Ten sample bins stand in a ring on a rover's turning carousel, and this part closes them toward the centre. Heights are from the carousel's floor, and angles run anticlockwise from the middle of a gap that must stay open 224 mm wide for a picking hand. The bins' inner side is at 216 mm radius, and they are 206 mm high. Eleven upright webs are riveted on from outside at 34.9°, then every 32° from 54.8° to 310.8°, and at 325.1°. Six ribs that carry the carousel are riveted on from inside, at 44.7°, 98.7°, 162.7°, 202.7°, 266.7° and 320.7°. Every joint has 3 mm rivets at heights of 50 and 160 mm. Samples weigh up to 1 kg, the rover is close to its mass limit, and one wall is needed.

The webs and ribs hold this wall at 17 places round its arc, so it can be very thin. I use 0.8 mm 5052 sheet, which comes to about 0.5 kg.

It starts as a flat strip, 206 mm high and about 1,119 mm long, with all 34 rivet holes of 3.1 mm cut by the laser. Then it is rolled to an outer radius of 216 mm. Cutting the holes in the flat means that they set the place of every web and rib, and no riveting jig is needed.

The strip covers 297° and stops at the edges of the gap, so the hand has its full 224 mm. The wall has no foot of its own: it stands on the floor, and the riveted webs and ribs keep it there. Its edges are deburred by hand.

CAD program (build123d, mm):

```python
"""Inner wall. It stands on z = 0; the middle of the gap lies on +Y, 90° from the program's zero angle."""

import math
from build123d import *

RIVET_HOLE = 3.1
LIGHT_T = 1.5
CAROUSEL_IN = 216
CAROUSEL_Z = 248
CAROUSEL_TOP = 455
BIN_T = 0.8
BIN_TAB = 11
BINS = 10
BIN_ANGLE = 32
GAP_HALF = 112
BIN_FLOOR_T = 1  # the samples drop on it
BIN_H = CAROUSEL_TOP - CAROUSEL_Z - BIN_FLOOR_T
RIB_GAP = 0.2
INNER_ROWS = (50, 160)
DIVIDER_ANGLES = [270 + BIN_ANGLE * (k - BINS / 2) for k in range(1, BINS)]
RIB_ANGLES = (42, 96, 160, 200, 264, 318)
CUT = Mode.SUBTRACT


def section(points):
    """Half the section of a turned piece, from (diameter, z) points."""
    return Face(Wire.make_polygon([(d / 2, 0, z) for d, z in points]))


def at(point, way=(0, 0, 1)):
    """A place at the point, with its z along the way."""
    return Plane(origin=point, z_dir=way).location


def bore(d, depth, places):
    """Holes that go down from each place."""
    for place in places:
        add(Solid.make_cylinder(d / 2, depth, Plane((0, 0, -depth))).moved(place), mode=CUT)


def gap_angle(r):
    return math.degrees(math.asin(GAP_HALF / (r - BIN_T)))


def rivet_angle(offset, r):
    """Where the tab of an upright web meets a round wall, if the web stands so far beside the axis."""
    return math.degrees(math.asin((offset + BIN_TAB) / r))


DIVIDER_OFFSET, GAP_OFFSET, RIB_OFFSET = -BIN_T / 2, GAP_HALF + 0.5, -LIGHT_T / 2
BIN_WALLS = [(90, GAP_OFFSET, 1), *((a, DIVIDER_OFFSET, 1) for a in DIVIDER_ANGLES), (450, GAP_OFFSET, -1)]  # angle, offset and hand
RIBS = [(90 + a, RIB_OFFSET, 1) for a in RIB_ANGLES]
RIB_TAB_R = CAROUSEL_IN - BIN_T - RIB_GAP


def tab_angles(webs, r):
    return [a + hand * rivet_angle(offset, r) for a, offset, hand in webs]


INNER_ANGLES = tab_angles(BIN_WALLS, CAROUSEL_IN)
RIB_TAB_ANGLES = tab_angles(RIBS, RIB_TAB_R)
r = CAROUSEL_IN
angles = INNER_ANGLES + RIB_TAB_ANGLES
rows = INNER_ROWS

start = gap_angle(r)
with BuildPart() as wall:
    revolve(section([(2 * (r - BIN_T), 0), (2 * r, 0), (2 * r, BIN_H), (2 * (r - BIN_T), BIN_H)]).rotate(Axis.Z, 90 + start), Axis.Z, 360 - 2 * start)
    bore(RIVET_HOLE, 3 * BIN_T, [Rot(0, 0, a) * at((r + BIN_T, 0, z), (1, 0, 0)) for a in angles for z in rows])

result = wall.part
```
